We need the post at the centre of a small levitation device. It carries a coil, and a loose foil disk, 3.2 mm across and weighing 5.3 µN, rests on it when the current is off. The disk must not stick.

Datum: top of the glass plate, on the coil axis.
- Glass: 0.525 mm thick, with a through hole of 0.82 ±0.005 mm on the axis. Gold tracks start at radius 1.2 mm.
- Coil: 0.025 mm wire wound directly on the post at 2.0 mm diameter, from 0.095 to 0.64 mm up. Its axis must stay within 0.04 mm of the hole's.
- Disk: rests as close above the top turn as is safe, never on the wire.

The coil gives off about 0.22 W continuously and may reach 160 °C; most of that heat must leave through the glass. The field alternates at 12 MHz, so nothing here may conduct. Quantity: 50 a year.

Heat and field settle the material. It must insulate and survive 160 °C for good; PPSU bears 180 °C and turns cleanly. Fifty a year don't pay for a mould.

The body is 2.0 mm across, as the coil asks, and solid, because a thin tube would choke the heat path to the glass. Only the top is recessed, 1.8 mm across and 0.05 mm deep. That leaves a rim 0.1 mm wide, 19% of the full face, so the disk has little to stick to. The rim is 0.66 mm up, which keeps the disk 0.02 mm clear of the top turn.

Below the shoulder, a 0.8 mm spigot centres the post in the 0.82 mm hole. It is 0.3 mm long, so it ends inside the glass, and a 0.05 mm chamfer leads it in. The flat shoulder sets the height and takes the glue. Rim, coil seat, shoulder and spigot are turned in one chucking, which keeps the coil on the spigot's axis.

CAD program (FreeCAD, mm):

```python
"""Inner tube. z = 0 is the shoulder that seats on the glass."""

import FreeCAD as App
import Part
from FreeCAD import Vector

inner_tube_h = 0.66  # the disk rests close over the top turn, where the field lifts most
inner_tube_d = 2.0
inner_wall = 0.1  # a narrow rim, to which the disk doesn't stick
recess_h = 0.05  # under the rim the inner tube is solid, and takes its coil's heat down to the glass
spigot_d = 0.8  # centres the inner tube
spigot_h = 0.3
lead_in = 0.05  # on the spigot's end
recess_d = inner_tube_d - 2 * inner_wall

tube = Part.makeCylinder(inner_tube_d / 2, inner_tube_h)
tube = tube.cut(Part.makeCylinder(recess_d / 2, recess_h, Vector(0, 0, inner_tube_h - recess_h)))

spigot = Part.makeCylinder(spigot_d / 2, spigot_h, Vector(0, 0, -spigot_h))
end_edge = min(spigot.Edges, key=lambda e: e.CenterOfMass.z)
spigot = spigot.makeChamfer(lead_in, [end_edge])

result = tube.fuse(spigot).removeSplitter()
Part.show(result)
```
